Body of a small heater tank for water-glycol at 110 °C, tested at 1.5 bar. Datum: its centre; x along, y to the rear, z up, mm.

- Flat plates close the ends at x ±260.
- Two heaters lie lengthwise, bundles 28.5 across, centred at y ±19, z −21.
- On the front are welded a suction pipe, 25.4 outside, at x −225, z −18; a return nipple, neck 13.4, at x 225, z −18; and three sensor bosses, 22 outside and bored 17, at x 0, −150 and −185, z 13. The sensors reach up to 60 mm inward from the front face.
- On top, at x 60, a filler boss 44 across and 20 long. Its lower end sets the fluid level at z 31, and about 0.45 l of air must stay above that.
- The chassis lies at z −52.
- 400 a year.

Five fittings on one side and one on top call for flat faces: holes are drilled square, and bosses weld on without saddle cuts. So I take stock square tube in 304, 88.9 x 3 mm, sawn to 520 mm and drilled from two sides.

Pressure bends the flat walls, most at the corners. At 1.5 bar the moment is 0.15 x 85.9² / 12 = 92 N·mm per mm, which gives 61 MPa in a 3 mm wall. A 1.5 mm wall would see about 255 MPa, beyond the yield of 304.

Inside, 82.9 mm leaves 8 mm beside the heater bundles and 6 mm under them.

The filler boss passes through a 44.05 mm hole and is sunk 13.5 mm, so its lower end lies at z 31. Above that remain 10.45 x 82.9 x 520 mm, or 0.45 l of air. Pipe and nipple enter holes 0.1 mm larger than themselves. The sensor bosses stand on the face, round 17 mm holes.

The model, in FreeCAD:

```python
"""Tank tube."""

import FreeCAD as App
import Part
from FreeCAD import Vector

NIPPLE_HOLE = 13.5
LARGE_BOSS = (44, 35)
SMALL_BOSS = (22, 17)
TANK = 88.9
TANK_WALL = 3
TANK_L = 520
PORT_X = 225
PORT_Z = -18
SENSOR_X = (0, -150, -185)
SENSOR_Z = 13
FILLER_X = 60
STUB = 25.4

X = Vector(1, 0, 0)
Y = Vector(0, 1, 0)
Z = Vector(0, 0, 1)


def rounded_bar(side, radius, length):
    """Square bar along x, about its middle, with its long edges rounded."""
    bar = Part.makeBox(length, side, side, Vector(-length / 2, -side / 2, -side / 2))
    long_edges = [e for e in bar.Edges if abs(e.tangentAt(e.FirstParameter).dot(X)) > 0.99]
    return bar.makeFillet(radius, long_edges)


def square_tube(side, wall, length):
    """Stock square tube along x, about its middle."""
    bore = rounded_bar(side - 2 * wall, wall, length)
    return rounded_bar(side, 2 * wall, length).cut(bore)


# diameter, axis and centre of each hole
TANK_HOLES = [
    (STUB + 0.1, Y, Vector(-PORT_X, -TANK / 2, PORT_Z)),
    (NIPPLE_HOLE, Y, Vector(PORT_X, -TANK / 2, PORT_Z)),
    *[(SMALL_BOSS[1], Y, Vector(x, -TANK / 2, SENSOR_Z)) for x in SENSOR_X],
    (LARGE_BOSS[0] + 0.05, Z, Vector(FILLER_X, 0, TANK / 2)),
]

tube = square_tube(TANK, TANK_WALL, TANK_L)
for d, axis, centre in TANK_HOLES:
    start = centre - axis * (2 * TANK_WALL)
    tube = tube.cut(Part.makeCylinder(d / 2, 4 * TANK_WALL, start, axis))

result = tube
Part.show(result)
```
